A valve coil sits in the open on a gas flow controller. Its casing joins the coil's pieces into one unit and keeps water out.

Datum: valve axis, coil underside; x points to the plug.
- Steel yoke: a U open towards x, 26 mm wide, 41.5 mm high, 3 mm thick, from x = -18.5 to 18. Its underside must rest bare on a steel plate.
- Wound bobbin: 27.4 mm across, between the yoke's legs.
- Nut: M8, on a 16 mm washer, clamps the yoke's top with up to 1.9 kN.
- Plug: 27.5 mm square with a flat gasket, centred 28.1 mm up. It needs an M3 insert, 4 x 6 mm, at its centre, and three blades standing out 12.5 mm: two at y = ±9 mm, the earth blade 10 mm above centre.
- A housing wall stands at x = -24 mm.
- About 10 W of heat, 24 V DC, IP65, surroundings -10 to 70 °C.
- 3,000 a year.

Epoxy is cast under pressure round the yoke, bobbin, winding, blades and insert. It locks every piece and covers the winding against water.

The block measures 45.5 x 32 x 43.5 mm. The skin is thin so that heat gets out: 2 mm behind and above the yoke, 3 mm beside it and 2.3 mm over the bobbin. The yoke's underside stays bare, so heat also passes straight into the plate below.

At the front there are 7 mm of resin before the yoke. They hold the 6 mm insert and the roots of the blades, and end in a flat face for the plug's gasket.

An 18 mm opening in the top bares the yoke, so the washer presses on steel and not on the 2 mm skin. Resin between the yoke's legs, outside the bobbin, supports the upper leg under the nut.

The upright and upper edges are rounded by 1 mm. Shallow grooves, 0.3 mm deep, run down the sides.

CAD program (CadQuery, mm):

```python
"""Coil casing."""

import cadquery as cq

COIL_W, COIL_H, COIL_BACK, COIL_FRONT, COIL_R = 32, 43.5, 20.5, 25, 1
RIB_PITCH, RIBS, RIB_GAP, RIB_DEPTH, RIB_DOWN, RIB_IN, NUT_RECESS = 1.7, 24, 0.8, 0.3, 28, 4, 18
YOKE_T, YOKE_W, YOKE_H, YOKE_BACK, YOKE_FRONT, YOKE_R = 3, 26, 41.5, 18.5, 18, 1.5
BOBBIN_D = 27.4
BLADE_W, BLADE_T, BLADE_PITCH, EARTH_UP = 6.3, 0.8, 18, 10  # EN 175301-803 form A
BLADE_ROOT, TAIL_L, TAIL_W, TAIL_LAP = 14.5, 8, 0.8, 3
PLUG_UP = YOKE_H - YOKE_T - BLADE_T / 2 - EARTH_UP
INSERT_D, INSERT_L = 4, 6


def make_yoke():
    room = (
        cq.Workplane("XY", origin=(YOKE_T - YOKE_BACK, 0, YOKE_T))
        .box(YOKE_FRONT + YOKE_BACK - YOKE_T, YOKE_W, YOKE_H - 2 * YOKE_T, centered=(False, True, False))
        .edges("|Y and <X")
        .fillet(YOKE_R)
    )
    return (
        cq.Workplane("XY", origin=(-YOKE_BACK, 0, 0))
        .box(YOKE_FRONT + YOKE_BACK, YOKE_W, YOKE_H, centered=(False, True, False))
        .edges("|Y and <X")
        .fillet(YOKE_R + YOKE_T)
        .cut(room)
    )


def make_coil_terminals():
    blades = (
        cq.Workplane("YZ", origin=(BLADE_ROOT, 0, PLUG_UP))
        .rarray(BLADE_PITCH, 1, 2, 1)
        .rect(BLADE_T, BLADE_W)
        .extrude(COIL_FRONT - BLADE_ROOT)
    )
    tails = (  # the twisted ends of the wire
        cq.Workplane("YZ", origin=(BLADE_ROOT + TAIL_LAP, 0, PLUG_UP))
        .rarray(BLADE_PITCH, 1, 2, 1)
        .rect(TAIL_W, TAIL_W)
        .extrude(-TAIL_L)
    )
    return blades.union(tails)


def make_earth_terminal():
    """The earth blade, on the yoke."""
    root = (BLADE_ROOT, 0, PLUG_UP + EARTH_UP)
    fork = cq.Workplane("XY", origin=root).box(2 * TAIL_LAP, TAIL_W, 2 * BLADE_T)  # solder fork
    return (
        cq.Workplane("XY", origin=root)
        .box(COIL_FRONT - BLADE_ROOT, BLADE_W, BLADE_T, centered=(False, True, True))
        .cut(fork)
    )


middle = (COIL_FRONT - COIL_BACK) / 2
length = COIL_FRONT + COIL_BACK

casing = (
    cq.Workplane("XY", origin=(middle, 0, 0))
    .box(length, COIL_W, COIL_H, centered=(True, True, False))
    .edges("|Z or >Z")
    .fillet(COIL_R)
)

# the skin that the grooves take out
core = (
    cq.Workplane("XY", origin=(middle, 0, 0))
    .box(length, COIL_W - 2 * RIB_DEPTH, 2 * (COIL_H - RIB_DEPTH))
    .edges("|X")
    .fillet(COIL_R)
)
grooves = (
    cq.Workplane("XY", origin=(middle, 0, COIL_H))
    .rarray(RIB_PITCH, 1, RIBS, 1)
    .box(RIB_GAP, COIL_W + 2, 2 * RIB_DOWN)
    .cut(cq.Workplane("XY", origin=(middle, 0, COIL_H)).box(length, COIL_W - 2 * RIB_IN, 2 * RIB_DOWN))
    .cut(core)
)
casing = casing.cut(grooves)

# what the casing is moulded over
casing = casing.cut(make_yoke()).cut(make_coil_terminals()).cut(make_earth_terminal())

# the yoke lies bare on the steel plate below
casing = casing.cut(cq.Workplane("XY").box(2 * YOKE_FRONT, YOKE_W, YOKE_T, centered=(True, True, False)))

# without the flash that runs in over the bobbin
casing = casing.cut(
    cq.Workplane("XY", origin=(0, 0, YOKE_T)).circle(BOBBIN_D / 2).extrude(YOKE_H - 2 * YOKE_T)
)

casing = casing.cut(
    cq.Workplane("YZ", origin=(COIL_FRONT, 0, PLUG_UP)).circle(INSERT_D / 2).extrude(-INSERT_L)
)

nut_recess = cq.Solid.makeCone(NUT_RECESS / 2, NUT_RECESS / 2 + 0.1, COIL_H - YOKE_H, cq.Vector(0, 0, YOKE_H))
casing = casing.cut(cq.Workplane(obj=nut_recess))

result = casing
```
